A camera head turns on this upright spindle, and the head's cables pass through it.

Datum: the upper face of the head's floor, on the axis; z up, in mm.
- Head floor: 8 thick, hole 28.04, four M4 threads on a 39 circle. The recess above is 54 wide.
- A 28 mm lip seal runs on the spindle from −10 to −15.
- Two ball bearings, 25 × 37 × 7, at −15 to −22 and −38 to −45, with a spacer between. Their inner rings slide on.
- A worm wheel, bore 25.04, from −45 to −71. Its M5 set screw is at −54. An M20 × 1 nut below clamps the stack.
- A slip ring's finger, 3 wide, lies at −82.5 to −85.5 and must be carried round with free play. Its 8 mm neck and a 5 mm loom share the inside.
- Loads: 17 N m of twist at most; 100 N sideways, 165 above the upper bearing.
- Rain outside the seal. 60 a year.

The parts below the head are stacked on one axis, so this is a stepped shaft, turned from 303 stainless. The seal's lip then runs on metal that doesn't rust.

From the top there is a 50 × 4 mm flange, screwed down inside the head. Next comes a 28 mm length that centres the head and also serves as the seal's track. It ends in a shoulder at −15, against the upper bearing. A ground 25 mm seat carries both bearings and the wheel. It stops at −69, so the nut on the M20 × 1 thread below clamps the wheel and not the shaft's step.

A 14 mm bore leaves ample room for neck and loom. The push gives 16.5 N m at the upper bearing, only 12 MPa in the bored 25 mm section, and the twist adds 6 MPa of shear.

A flat, 8 mm wide and 1 mm deep, takes the set screw, so burrs don't lock the wheel on. A 6 mm slot in the lower end carries the slip ring's finger with 1.5 mm free on each side.

The model, in CadQuery:

```python
"""Pan spindle."""

import cadquery as cq

CLEAR = {3: 3.4, 4: 4.5, 5: 5.5, 6: 6.6}

G6 = 0.006
NUT_THREAD = 20
CAP_Z = 902
SHAFT_BORE = 14
HEAD_FLOOR = 948
SPINDLE_FLANGE = 50
SPINDLE_SCREWS = (39, 4)  # pitch circle, count
SPINDLE = [(SHAFT_BORE / 2, 4, 1), (SPINDLE_FLANGE / 2, 4, 0.5), (SPINDLE_FLANGE / 2, 0), (14, 0), (14, -15, 0.5), (12.5 - G6, -15), (12.5 - G6, -69, 0.5), (NUT_THREAD / 2, -69), (NUT_THREAD / 2, -86, 0.7), (SHAFT_BORE / 2, -86, 0.5)]
SPINDLE_END = SPINDLE[-1][1]
DRIVE_SLOT = (6, 5)
WORM_BASE = 20
WHEEL_SET_Z = 12
SET_FLAT = 11.5
SET_FLAT_W = 8
SPINDLE_SET_Z = CAP_Z - WORM_BASE + WHEEL_SET_Z - HEAD_FLOOR


def chamfered(points):
    """An outline in which a third number breaks that corner by so much."""
    out = []
    for before, p, after in zip(points[-1:] + points, points, points[1:] + points[:1]):
        here = cq.Vector(*p[:2])
        out += [(here + (cq.Vector(*q[:2]) - here).normalized() * p[2]).toTuple()[:2] for q in (before, after)] if len(p) > 2 else [p]
    return out


spindle = (
    cq.Workplane("XZ")
    .polyline(chamfered(SPINDLE))
    .close()
    .revolve(360, (0, 0, 0), (0, 1, 0))
)

screw_holes = (
    cq.Workplane("XY")
    .polarArray(SPINDLE_SCREWS[0] / 2, 45, 360, SPINDLE_SCREWS[1])
    .circle(CLEAR[4] / 2)
    .extrude(4)
)

# for the worm wheel's set screw
set_flat = (
    cq.Workplane("XY")
    .box(26, 13 - SET_FLAT, SET_FLAT_W)
    .translate((0, -(13 + SET_FLAT) / 2, SPINDLE_SET_Z))
)

drive_slot = (
    cq.Workplane("XY")
    .box(DRIVE_SLOT[0], 13, DRIVE_SLOT[1] + 5)
    .edges("|Y")
    .fillet(2.1)
    .translate((0, -13 / 2, SPINDLE_END + (DRIVE_SLOT[1] - 5) / 2))
)

result = spindle.cut(screw_holes).cut(set_flat).cut(drive_slot)
```
